- Holds a gauge cartridge over a notched pin on the next link of a robot arm, so that a joint can be set to zero.
- Datum: the middle between two M6 threads on a milled aluminium pad; x points to the cartridge, z away from the pad.
- Pad: from x = −10 to 24, 36 mm wide. M6 threads at (0, ±9). Two 6 mm dowels at (15, ±10).
- Cartridge: M12, axis at (72, 0). Its collar sits on the holder's outer face. The feeler's tip is 18 mm below the collar at rest and has 5 mm of stroke.
- The pin's top lies 4.5 mm below the pad's plane, and its notch is 2 mm deep. The tip must clear the pin at rest.
- Must keep its place if someone leans on it with 500 N.
- Two on each robot, so 1,000 a year.

The cartridge sets the thickness. With the collar 15 mm above the pad, the feeler rests 1.5 mm clear of the pin and reaches the notch's bottom after 3.5 of its 5 mm. So the holder is a flat 15 mm plate, with no step to machine. That also takes the whole 12 mm of the cartridge's M12 thread, nearly seven turns.

The plate overhangs its pad by 48 mm to the cartridge. At 500 N and 34 mm of width the bending stress is 19 MPa and the end gives about 0.01 mm, so S235 is ample.

Position matters more than strength. The screws pass through 6.6 mm holes and only clamp. The two dowel holes are reamed, together with the casting at assembly, so the holder returns to the same place after it has been off.

The outline is laser-cut, with 12 mm corners at the free end, then drilled, tapped and blackened.

The model, in CadQuery:

```python
"""Gauge holder."""

import cadquery as cq

CLEAR = {3: 3.4, 4: 4.5, 5: 5.5, 6: 6.6, 8: 9, 10: 11, 12: 13.5, 16: 17.5, 20: 22, 24: 26}

EAR_T = 15
GAUGE_REACH = 72
GAUGE_BOLTS = [(0, -9), (0, 9)]
GAUGE_PINS = [(15, -10), (15, 10)]  # two dowels locate a holder on its milled pad

result = (
    cq.Workplane("XY", origin=(-10, 0, 0))
    .box(GAUGE_REACH + 25, 34, EAR_T, centered=(False, True, False))
    .edges("|Z and <X")
    .fillet(4)
    .edges("|Z and >X")
    .fillet(12)
    .faces(">Z")
    .workplane(origin=(0, 0, 0))
    .pushPoints(GAUGE_BOLTS)
    .hole(CLEAR[6])
    .pushPoints([(GAUGE_REACH, 0)])
    .hole(12)
    .pushPoints(GAUGE_PINS)
    .hole(6)
)
```
